Job: carry 160 A from the middle busbar to either end of a breaker adapter. Heights are from the adapter's middle, up positive; depths from the housing's front face.

- Terminals at +68.5 and -68.5, contact face at depth 2, each with an M8 nut clinched into a 10.5 hole.
- Pad contact face at depth 34.5, on a bar whose upper edge is at +11 and which is 12 to 30 wide.
- A clamp, 16 wide inside, straddles the pad from +22.5 to -0.5. Its screw, at +8.5, presses on the pad's back with up to 6 kN.
- The next phase's bar ends at +41, depth 34.5. Keep 8 mm of air and room for a 2 mm wall.
- Channel 21 wide, ending at 83.6 both ways.
- At most 2 W lost in the copper.

Quantity 10,000 a year.

Both terminals lie clear of the pad, so a plain hat shape does: pad on the crown, a terminal on each brim. It is copper ETP strip, 20 x 3, pierced and notched in a die and bent with 3 mm inside radii. Some 100 mm at 60 mm² is about 0.036 milliohm hot, or 0.9 W.

The upper side of the hat decides the shape. At 32 degrees the ramp would start at +71 and spoil the flat terminal at +68.5. At 63 degrees it starts at +39 and still keeps about 14 mm from the next bar, enough for the wall. The lower side drops square, as nothing is near it.

The crown runs from +24 to -18. It is 15.5 wide where the clamp straddles it, starting 18 mm down the ramp, and returns to full width at -7. Grooves 0.2 deep across the pad cut through oxide on the bar.

The part in FreeCAD (millimetres):

```python
"""Centre conductor. y = 0 is the adapter's middle and -y is up, so a height of +11 is y = -11; z is the depth from the housing's front face."""

from math import radians, tan
import FreeCAD as App
import Part
from FreeCAD import Vector

BAR_PLANE = 34  # edges of the housing's ribs, on the side toward the bars
WALL = 2
POLE_PITCH = 35
LANES = (-POLE_PITCH, 0, POLE_PITCH)
BAR_PITCH, BAR_EDGE = 60, -11  # 60 mm system: bars 12 to 30 x 5 or 10; upper edge of the middle one
BAR_EDGES = (BAR_EDGE - BAR_PITCH, BAR_EDGE, BAR_EDGE + BAR_PITCH)
SCREW_INSET = 2.5  # the clamp screws press so far inside the bars' edges
SCREWS = [(x, edge + SCREW_INSET) for x, edge in zip(LANES, BAR_EDGES)]
TERMINAL_Y = -SCREWS[0][1]
FLOOR = 7
STEEP_ANGLE = 63
STRIP_W, PAD_W = 20, 15.5
STRIP_T, STRIP_R = 3, 3
STRIP_TOP = FLOOR - WALL
PAD_TOP = BAR_PLANE + 0.5  # the copper meets the bar before the ribs do
RUN_Z, PAD_Z = STRIP_TOP - STRIP_T / 2, PAD_TOP - STRIP_T / 2
STRIP_END = 83
HAT_FROM = -24
HAT_TO = 18
RISE = PAD_Z - RUN_Z
CENTRE_PATH = [(-STRIP_END, RUN_Z), (HAT_FROM - RISE / tan(radians(STEEP_ANGLE)), RUN_Z), (HAT_FROM, PAD_Z),
               (HAT_TO, PAD_Z), (HAT_TO, RUN_Z), (STRIP_END, RUN_Z)]
NECK_LEAD = 18  # the neck begins so far down the ramp, and runs on from the pad through these points
CENTRE_NECK = [(7, PAD_Z)]
GROOVE_L, GROOVE_DEPTH, GROOVE_PITCH, GROOVES = 13, 0.2, 1.2, 26  # 90 degree vees, engraved and not coined
NUT_HOLE = 10.5
SIGNS = (-1, 1)


def offset(points, distance):
    """A polyline in the YZ plane, moved to its left, with sharp corners."""
    directions = [(b - a).normalize() for a, b in zip(points, points[1:])]
    normals = [Vector(0, -d.z, d.y) for d in directions]
    return [p + (m + n) * (distance / (1 + m.dot(n)))
            for p, m, n in zip(points, normals[:1] + normals, normals + normals[-1:])]


def band(points, thickness, x0, x1):
    """A bent bar along a polyline in the YZ plane, from x0 to x1."""
    outline = offset(points, thickness / 2) + offset(points, -thickness / 2)[::-1]
    face = Part.Face(Part.makePolygon(outline + outline[:1]))
    return face.translated(Vector(x0, 0, 0)).extrude(Vector(x1 - x0, 0, 0))


def pad_groove():
    x = -GROOVE_L / 2
    vee = Part.makePolygon([Vector(x, -GROOVE_DEPTH, 0), Vector(x, 0, -GROOVE_DEPTH),
                            Vector(x, GROOVE_DEPTH, 0), Vector(x, -GROOVE_DEPTH, 0)])
    groove = Part.Face(vee).extrude(Vector(GROOVE_L, 0, 0))
    half_cone = Part.makeCone(0, GROOVE_DEPTH, GROOVE_DEPTH, Vector(0, 0, -GROOVE_DEPTH), Vector(0, 0, 1), 180)
    ends = [half_cone.rotated(Vector(0, 0, 0), Vector(0, 0, 1), -90 * s).translated(Vector(s * GROOVE_L / 2, 0, 0))
            for s in SIGNS]
    return groove.multiFuse(ends)


path = CENTRE_PATH
neck = CENTRE_NECK

corners, groove = [Vector(0, y, z) for y, z in path], pad_groove()
strip = band(corners, STRIP_T, -STRIP_W / 2, STRIP_W / 2)

# bends, round the same centres inside and outside
upper, lower = offset(corners, STRIP_T / 2), offset(corners, -STRIP_T / 2)
inside = [upper[1], lower[2], lower[3], upper[4]]
outside = [lower[1], upper[2], upper[3], lower[4]]
for radius, bends in ((STRIP_R, inside), (STRIP_R + STRIP_T, outside)):
    edges = [e for e in strip.Edges if any(e.CenterOfMass.distanceToPoint(p) < 0.01 for p in bends)]
    strip = strip.makeFillet(radius, edges)

# neck between the clamp's legs
start = corners[2] + (corners[1] - corners[2]).normalize() * NECK_LEAD
necked = [start, corners[2]] + [Vector(0, y, z) for y, z in neck]
strip = strip.cut([band(necked, 2 * STRIP_T, *sorted((s * PAD_W / 2, s * STRIP_W))) for s in SIGNS])

pad_y = (path[2][0] + path[3][0]) / 2
strip = strip.cut([groove.translated(Vector(0, pad_y + (i - (GROOVES - 1) / 2) * GROOVE_PITCH, PAD_TOP))
                   for i in range(GROOVES)])
strip = strip.cut([Part.makeCylinder(NUT_HOLE / 2, STRIP_TOP, Vector(0, s * TERMINAL_Y, 0)) for s in SIGNS])

result = strip
Part.show(result)
```
